Design the fixed half of a robot elbow's hard stop. It sits on the elbow reducer's flange, 79 mm across, beside a 63 mm body. Three of the reducer's M4 screws, on a 71 mm circle, can hold it too; from the stop's middle they lie at −30°, 30° and 90°. A 16 mm pin on the moving link circles at 42 mm radius, between 9.5 and 26.5 mm above the flange, where the link's plate begins. With the elbow straight the pin is opposite the stop, and it must be caught 133° to either side. It meets a bought urethane buffer each way, 12 mm across and 10 mm long, with a 6 mm M4 stud. The push is 1.6 kN. The yearly need is 20.

The pin's travel fixes the block's width. It leaves 47° on each side of the middle, and the pin's radius plus the buffer take asin(18 / 42) = 25.4° of that. So the lug spans 21.6° each way, about 28 mm at the buffers. The buffers sit at 38 mm radius, where the pin touches them squarely, and 16 mm above the flange, within the pin's height. The lug is 22.5 mm high and clears the link's plate by 4 mm.

A foot 4 mm thick runs from −40° to 100° under all three screws. The lug ends 1.7 mm short of the nearest screw heads. The push tries to tip the block and pulls about 0.7 kN on one screw, which bends the foot with roughly 110 MPa. That is why it is C45, milled in one piece and blackened. The inner curve clears the reducer's body by 0.1 mm.

The model, in FreeCAD:

```python
"""Elbow stop block. It curves round the reducer's body, 0.1 mm clear of it. Its lug carries a buffer for each end of the elbow's range."""

import math
import FreeCAD as App
import Part
from FreeCAD import Vector

J3_TURN = 130
M4_PITCH, M4_HOLE = 0.7, 4.5
SIX = (30, 90, 150, 210, 270, 330)
REDUCER_17_BODY, REDUCER_17_SPLINE, REDUCER_17_PCD = 63, 8, 71
STOP_D = 16
J3_DOG_R = 42
J3_DOG_ANGLE = 60
J3_OVERRUN = 3
J3_BLOCK_R, J3_BLOCK_H, J3_BLOCK_FOOT, J3_BLOCK_ARC, J3_BLOCK_PLAY = 44, 22.5, 4, (-40, 100), 0.1  # its block sits on the reducer's flange, under three of the screws
J3_BUFFER_L = 10
J3_BUFFER_R = 38
J3_BUFFER_Z = 16
BUFFER_STUD = 6
Y, Z, SIDES = Vector(0, 1, 0), Vector(0, 0, 1), (-1, 1)

J3_LUG_ANGLE = 180 - J3_TURN - J3_OVERRUN - math.degrees(math.asin((STOP_D / 2 + J3_BUFFER_L) / J3_DOG_R))  # from the stop block's middle to each buffer's seat


def polar(radius, angle, z=0):
    a = math.radians(angle)
    return Vector(radius * math.cos(a), radius * math.sin(a), z)


def clearance():
    grip = REDUCER_17_SPLINE + J3_BLOCK_FOOT
    angles = [a - (180 - J3_DOG_ANGLE) for a in SIX[1:4]]
    return [Part.makeCylinder(M4_HOLE / 2, grip, polar(REDUCER_17_PCD / 2, a, J3_BLOCK_FOOT), -Z) for a in angles]


def tapped():
    """Blind: the thread runs 1.5 pitches past the screw's tip, the drill 2 more."""
    depth = math.ceil(2 * (BUFFER_STUD + 1.5 * M4_PITCH)) / 2
    holes = []
    for s in SIDES:
        seat = polar(J3_BUFFER_R, s * J3_LUG_ANGLE, J3_BUFFER_Z)
        inward = App.Rotation(Z, s * J3_LUG_ANGLE).multVec(Y * -s)
        holes.append(Part.makeCylinder(4 / 2, depth, seat, inward))
        holes.append(Part.makeCylinder((4 - M4_PITCH) / 2, depth + 2 * M4_PITCH, seat, inward))
    return holes


def ring_sector(inner, outer, start, end):
    middle = (start + end) / 2
    near, far = (Part.Arc(polar(r, start), polar(r, middle), polar(r, end)).toShape() for r in (inner, outer))
    first = Part.LineSegment(polar(inner, start), polar(outer, start)).toShape()
    last = Part.LineSegment(polar(outer, end), polar(inner, end)).toShape()
    return Part.Face(Part.Wire([first, far, last, near]))


inner = REDUCER_17_BODY / 2 + J3_BLOCK_PLAY
foot = ring_sector(inner, J3_BLOCK_R, *J3_BLOCK_ARC).extrude(Z * J3_BLOCK_FOOT)
lug = ring_sector(inner, J3_BLOCK_R, -J3_LUG_ANGLE, J3_LUG_ANGLE).extrude(Z * J3_BLOCK_H)
block = foot.fuse(lug).removeSplitter()
for hole in clearance() + tapped():
    block = block.cut(hole)

result = block.removeSplitter()
Part.show(result)
```
